Wanted: the upright wall of a tugger vehicle's end cover, around a laser scanner and two headlamps. 240 a year, indoors, with no forming tools.

Datum: floor level on the centreline, at the cover's rear edge; y forward, z up.

- The welded frame offers M5 threads at y 16, z 121 and 193 on both sides, behind washers whose outer faces are at x ±208.
- A sloping steel top plate closes the cover. Its outer face falls forward at 24° from z 236 at y 0.
- The scanner looks out at z 76.5, to the front and both sides. Keep 10 mm free above that plane.
- Its 44 × 12 mm status display, at y 170, z 127 on the centreline, must be readable from outside, through a 3 mm acrylic pane of 160 × 29 mm that is bonded behind the wall.
- Headlamps of 44 mm diameter have the centres of their front rims at x ±168, y 136, z 139, and are aimed 33° outwards. A plastic bezel holds each from behind the wall; its rim stands through the lamp's window, and four 3.5 mm tapping screws hold it from outside.
- A soft bumper's front is at y 217. Stay 20 mm behind it.

One strip of 2 mm DC01 with four folds makes the front, two cheeks and two sides. It needs only a laser and a brake, and it welds to the steel top.

The cheeks stand at the lamps' 33°, so each lamp looks squarely through its window. The window grows from 39 to 71 mm in height towards the rear, following the sloping edge above it. Four 4 mm holes round it take the bezel's screws. The upper edge is cut to the 24° slope in the flat blank.

The lower edge lies at z 88, 11.5 mm above the scanner's plane, so the beam passes under the steel and through no pane. The front is at y 196, 21 mm behind the bumper's face. A slot of 144 × 21 mm shows the display from well to either side, and from above. Its outer edge is 26 mm ahead of the display: if it were only 1.5 mm higher than the display, the whole display would be seen only up to 3° above level, with the head near the floor. So the slot's upper edge is at z 142, 9 mm higher than the display. That gives 19°, enough for an eye 0.48 m above the floor at 1 m, or 0.83 m at 2 m; to read it standing, one must be some 4 m away. The slot's lower edge is level with the display's, at z 121, since nobody looks up at it. The 29 mm pane therefore still covers the slot: it is bonded from z 117 to 146, with 4 mm on the steel above and below, and clears the top plate. The fixing holes are 5.8 mm for M5, to take up errors of the welded frame.

The part in build123d (millimetres):

```python
"""Nose band. Front, cheeks and sides of the nose, folded from one strip.

Forward is -y here, and the brief's datum lies at y -624.
"""

import math
from build123d import *

HALF_W = 210
DECK_Z = 236
SKIN = 2
NOSE_BACK, NOSE_SIDE, NOSE_Y, NOSE_HALF, NOSE_Z, SLOPE = 624, 740, 820, 87, 88, 24
NOSE_SCREWS = [(-640, 121), (-640, 193)]
SLOT_Z = 131.5  # from the display's lower edge to 9 above its upper one, so that it can be read from above
DISPLAY_SLOT = (144, 21, 4)
LAMP_WINDOW = [(14, 99), (134, 99), (134, 170), (14, 138)]
BEZEL_SCREWS = [(9, 102), (137, 102), (137, 166), (9, 141)]
LAMP_CORNER = 9
COARSE = {4: 4.8, 5: 5.8, 6: 7}  # ISO 273, coarse: for what is screwed to the welded frame
LOW = (Align.CENTER, Align.CENTER, Align.MIN)
SIN, COS = math.sin(math.radians(SLOPE)), math.cos(math.radians(SLOPE))
CHEEK = Vector(HALF_W - NOSE_HALF, NOSE_Y - NOSE_SIDE)
CHEEK_PLANE = Plane((NOSE_HALF, -NOSE_Y, 0), CHEEK, (CHEEK.Y, -CHEEK.X, 0))


def slope_z(y):
    return DECK_Z - (abs(y) - NOSE_BACK) * SIN / COS


def outline(*corners, r=0):
    """A polygon with its corners rounded by r, or by a radius of their own: (x, y, radius)."""
    with BuildSketch() as sketch:
        Polygon(*[c[:2] for c in corners], align=None)
        for x, y, *own in corners:
            if radius := own[0] if own else r:
                fillet(sketch.vertices().sort_by_distance((x, y, 0))[0], radius)
    return sketch.sketch


def beside(line, by):
    """The corners of the line that runs to the left of this one."""
    points = [Vector(p) for p in line]
    lefts = [Vector(a.Y - b.Y, b.X - a.X).normalized() for a, b in zip(points, points[1:])]
    moved = [p + (a + b) * (by / (1 + a.dot(b))) for p, a, b in zip(points, [lefts[0], *lefts], [*lefts, lefts[-1]])]
    return [(p.X, p.Y) for p in moved]


def bent(line, t, r=None):
    """The section of sheet that lies to the left of a line; bends have an inside radius of one thickness."""
    r, points = r or t, [Vector(p) for p in line]
    left = [(b - a).cross(c - b).Z > 0 for a, b, c in zip(points, points[1:], points[2:])]
    near = [(*p, radius) for p, radius in zip(line, [0, *[r + t if turn else r for turn in left], 0])]
    far = [(*p, radius) for p, radius in zip(beside(line, t), [0, *[r if turn else r + t for turn in left], 0])]
    return outline(*near, *reversed(far))


def holes(plane, points, d, depth, both=False):
    """Round holes from a plane, along its normal."""
    with BuildSketch() as circles:
        with Locations(*points):
            Circle(d / 2)
    extrude(plane * circles.sketch, amount=depth, both=both, mode=Mode.SUBTRACT)


NOSE_LINE = [(-HALF_W, -NOSE_BACK), (-HALF_W, -NOSE_SIDE), (-NOSE_HALF, -NOSE_Y), (NOSE_HALF, -NOSE_Y), (HALF_W, -NOSE_SIDE), (HALF_W, -NOSE_BACK)]
BROW_Z = slope_z(NOSE_Y - SKIN)

front_bend = math.atan2(CHEEK.Y, CHEEK.X)
first, last = 2 * SKIN * math.tan(front_bend / 2), 2 * SKIN * math.tan(math.pi / 4 - front_bend / 2)  # what the bends take of the flats
corner_z = slope_z(NOSE_SIDE - last)
with BuildPart() as band:
    extrude(Plane.XY.offset(NOSE_Z) * bent(NOSE_LINE, SKIN), amount=corner_z - NOSE_Z)
    extrude(Plane.YZ.offset(HALF_W) * outline((last - NOSE_SIDE, corner_z), (-NOSE_BACK, corner_z), (-NOSE_BACK, DECK_Z)), amount=-SKIN)
    extrude(CHEEK_PLANE * outline((-10, BROW_Z), (first, BROW_Z), (CHEEK.length - last, corner_z), (-10, corner_z)), amount=10, both=True, mode=Mode.SUBTRACT)
    with Locations((0, -NOSE_Y, BROW_Z)):
        Box(2 * NOSE_HALF - 10, 10, DECK_Z, align=LOW, mode=Mode.SUBTRACT)
    extrude(CHEEK_PLANE * outline(*LAMP_WINDOW, r=LAMP_CORNER), amount=-SKIN, mode=Mode.SUBTRACT)
    holes(CHEEK_PLANE, BEZEL_SCREWS, 4, -SKIN)
    holes(Plane.YZ.offset(HALF_W), NOSE_SCREWS, COARSE[5], -SKIN)
    split(bisect_by=Plane.YZ)
    mirror(about=Plane.YZ)
    with BuildSketch(Plane.XZ.offset(NOSE_Y)):
        with Locations((0, SLOT_Z)):
            RectangleRounded(*DISPLAY_SLOT)
    extrude(amount=-SKIN, mode=Mode.SUBTRACT)

result = band.part
```
